A sprung wheel lever on a firefighting robot swings on this pin, which stands out from a 12.7 mm side plate with a 50.3 mm hole; the back of the plate lies flat on the hull, so nothing may stand out there. Measured from the plate's outer face, the lever's two 35 mm bronze bushes with their flanges occupy 64 to 118 mm and need 0.25 mm of end play on each side, grease must arrive at 91 mm, and a 54 mm cap with a central grease nipple is held on the pin's end by three M6 screws on a 23 mm circle. The worst wheel load, with the side push of a turn, bends the pin with 970 N·m at the plate and 490 N·m at 64 mm, in mud and water, and 600 pins are needed a year.

The bending moment falls by about half between the plate and the lever, so the pin has two diameters. A 54 mm collar runs from the plate to 63.75 mm, where it also sets the lever's end play. At the plate 970 N·m gives 63 MPa. The journal is 34.94 mm, a running fit in the bushes, and sees 117 MPa at the step. It ends at 118.25 mm, so the cap leaves the other 0.25 mm.

S355 turned from bar is strong enough and welds well. The 50 mm head drops into the plate's hole until the collar seats on its face. Behind a 2 mm root face the head tapers to 30 mm, which makes a deep weld groove that can be filled from the back and ground flush.

An 11 mm hole from the outer end meets a 4 mm cross hole at 91 mm for the grease. It is only 30 mm deep, so the loaded step stays solid. The three M6 threads fit around it.

CAD program (build123d, mm):

```python
"""Pivot pin."""

import math
from build123d import *

P13 = 12.7
PITCH = {3: 0.5, 4: 0.7, 5: 0.8, 6: 1, 8: 1.25, 10: 1.5, 12: 1.75, 16: 2, 20: 2.5}
RUN = 0.06
HULL_HALF = 220
PLATE_Y = HULL_HALF + P13
PIN_HEAD, PIN_ROOT, PIN_HEEL = 50, 2, 30  # a pivot's head goes through the plate: its diameter, the root face and the small end of its weld bevel
PIN_D = 35
BOSS_D = 54
BUSH_FLANGE = 2
END_PLAY = 0.25
ARM_BOSS = 57
LEVER_BOSS = 50
BOGIE_COLLAR = 2.5
GREASE_WAY = 11
CAP_SCREWS = 23
ARM_BOSS_Y = PLATE_Y + BOGIE_COLLAR + END_PLAY + BUSH_FLANGE
LEVER_BOSS_Y = ARM_BOSS_Y + ARM_BOSS + 2 * BUSH_FLANGE + END_PLAY
PIN_END_Y = LEVER_BOSS_Y + LEVER_BOSS + BUSH_FLANGE + END_PLAY
LEVER_GREASE_Y = LEVER_BOSS_Y + LEVER_BOSS / 2
X, Y, Z = Vector(1, 0, 0), Vector(0, 1, 0), Vector(0, 0, 1)


def polar(radius, angle, centre=(0, 0)):
    return (centre[0] + radius * math.cos(math.radians(angle)), centre[1] + radius * math.sin(math.radians(angle)))


def ring_of(pcd, count, start=0):
    return [polar(pcd / 2, start + 360 * k / count) for k in range(count)]


def frame(origin, z=Z, x=None):
    return Location(Plane(origin, x_dir=x, z_dir=z))


def on_level(points, z, way=Z):
    return [frame((*p, z), way, X) for p in points]


def section(*points):
    """Half section of a round piece, from corners (diameter, z). A third size is a chamfer; ("R", radius) between two corners is an arc."""
    corners, arcs = [], {}
    plain = [p for p in points if p[0] != "R"]
    spots = [Vector(p[0] / 2, 0, p[1]) for p in plain]
    k = 0
    for p in points:
        if p[0] == "R":
            arcs[len(corners) - 1] = p[1]
            continue
        here, neighbours = spots[k], (spots[k - 1], spots[(k + 1) % len(spots)])
        corners += [here + (n - here).normalized() * p[2] for n in neighbours] if len(p) > 2 else [here]
        k += 1
    edges = []
    for k, (a, b) in enumerate(zip(corners, corners[1:] + corners[:1])):
        if k in arcs:
            sag = math.copysign(abs(arcs[k]) - math.sqrt(arcs[k] ** 2 - (b - a).length ** 2 / 4), arcs[k])
            edges.append(Edge.make_three_point_arc(a, (a + b) / 2 + Y.cross(b - a).normalized() * sag, b))
        else:
            edges.append(Edge.make_line(a, b))
    return Face(Wire(edges))


def drill(places, d, depth):
    """Flat-bottomed or through holes; each place's z points out of the metal."""
    add([place * Solid.make_cylinder(d / 2, depth, Plane((0, 0, -depth))) for place in places], mode=Mode.SUBTRACT)


def drill_blind(places, d, depth):
    """Holes that end in the drill's point."""
    hole = Solid.revolve(section((0, 0), (d, 0), (d, -depth), (0, -depth - 0.3 * d)), 360, Axis.Z)
    add([place * hole for place in places], mode=Mode.SUBTRACT)


def tap(places, d, depth):
    """Blind tapped holes: the thread, the core hole beyond it and the drill's point."""
    core, end = d - PITCH[d], -depth - 2.5 * PITCH[d]
    hole = Solid.revolve(section((0, 0), (d, 0), (d, -depth), (core, -depth), (core, end), (0, end - 0.3 * core)), 360, Axis.Z)
    add([place * hole for place in places], mode=Mode.SUBTRACT)


PIN_LENGTH, LEVER_COLLAR = PIN_END_Y - PLATE_Y, LEVER_BOSS_Y - BUSH_FLANGE - END_PLAY - PLATE_Y


def pivot_blank(collar):  # butt-welded from behind: the weld fills the bevel and is ground flush; a sealing run goes round the collar
    heel = 0.5 - P13
    with BuildPart() as part:
        revolve(section((0, heel), (PIN_HEEL, heel), (PIN_HEAD, -PIN_ROOT), (PIN_HEAD, 0), (BOSS_D, 0), (BOSS_D, collar, 0.5), (PIN_D - RUN, collar), (PIN_D - RUN, PIN_LENGTH, 1), (0, PIN_LENGTH)), Axis.Z)
    return part.part


def grease_ports(stations):
    return [frame((PIN_D / 2, 0, y - PLATE_Y), X) for y in stations]


def grease_depth(stations):
    return PIN_END_Y - min(stations) + 3


collar = LEVER_COLLAR
stations = [LEVER_GREASE_Y]

with BuildPart() as part:
    add(pivot_blank(collar))
    drill_blind([Pos(0, 0, PIN_LENGTH)], GREASE_WAY, grease_depth(stations))
    drill(grease_ports(stations), 4, PIN_D / 2)
    tap(on_level(ring_of(CAP_SCREWS, 3), PIN_LENGTH), 6, 12)

result = part.part
```
